- A cabinet door's rotary handle turns a switch through this pin, which stands on the switch's disc. Datum: the disc's front face.
- Disc: sheet steel, 2 mm thick, with a 6.1 mm hole, 16.5 mm from the disc's axis.
- Behind the disc, a hub's corners reach 9.8 mm from the same axis.
- Handle: it comes on from the front each time the door closes, and bears on a diameter of 12 mm, 17 to 21 mm in front of the datum.
- Load: 3.5 N m on the handle, either way. In the worst case this pin takes all of it.
- The pin must never loosen or turn out of its disc.
- Dry air, up to 40 °C; 3,000 pins a year, one per switch.

All the handle's torque on one pin makes 3.5/0.0165 ≈ 212 N, and it acts 19 mm in front of a thin disc. That bending decides how the pin is seated.

The pin is turned from C10C, which is soft enough to rivet. Its 6 mm tail goes through the disc and is set behind to a head 9 mm across, clear of the hub. If the tail took the bending alone, it would see 212 × 19/21.2 ≈ 190 MPa. A shoulder 12 mm across is therefore drawn tight against the disc and takes part of it.

The handle bears on a 12 mm band between 17 and 21 mm. Behind this the pin has a waist of 8 mm, where the stress reaches 212 × 14/50.3 ≈ 59 MPa. In front, a cone narrows to 1 mm over the last 6 mm, so that a handle standing slightly off still slides on as the door closes.

The pin is zinc plated before it is riveted.

CAD program (build123d, mm):

```python
"""Handle pin."""

from math import radians, tan
from build123d import *

RIVET_TAIL, SET_HEAD = 6, (9, 2)  # the tail's diameter; the set head's diameter and height
DISC_T = 2
PIN_D = 12
PIN_PROFILE = [(PIN_D / 2, 0), (PIN_D / 2, 2), (4, 5), (4, 14), (PIN_D / 2, 17), (PIN_D / 2, 21), (0.5, 27)]
ORIGIN = [(0, 0)]
STANDING = (Align.CENTER, Align.CENTER, Align.MIN)


def boss(places, d, z, draft=0, mode=Mode.ADD):
    """Round pads of diameter d at z[0]."""
    height = abs(z[1] - z[0])
    radii = [d / 2, d / 2 - height * tan(radians(draft))]
    with Locations(*[(x, y, min(z)) for x, y in places]):
        if draft:
            Cone(*(radii if z[1] > z[0] else radii[::-1]), height, align=STANDING, mode=mode)
        else:
            Cylinder(d / 2, height, align=STANDING, mode=mode)


with BuildPart() as part:
    with BuildSketch(Plane.XZ):
        Polygon((0, 0), *PIN_PROFILE, (0, PIN_PROFILE[-1][1]), align=None)
    revolve(axis=Axis.Z)
    boss(ORIGIN, RIVET_TAIL, (-DISC_T, 0))
    boss(ORIGIN, SET_HEAD[0], (-DISC_T - SET_HEAD[1], -DISC_T))
    fillet(part.edges().group_by(Axis.Z)[0], 1)

result = part.part
```
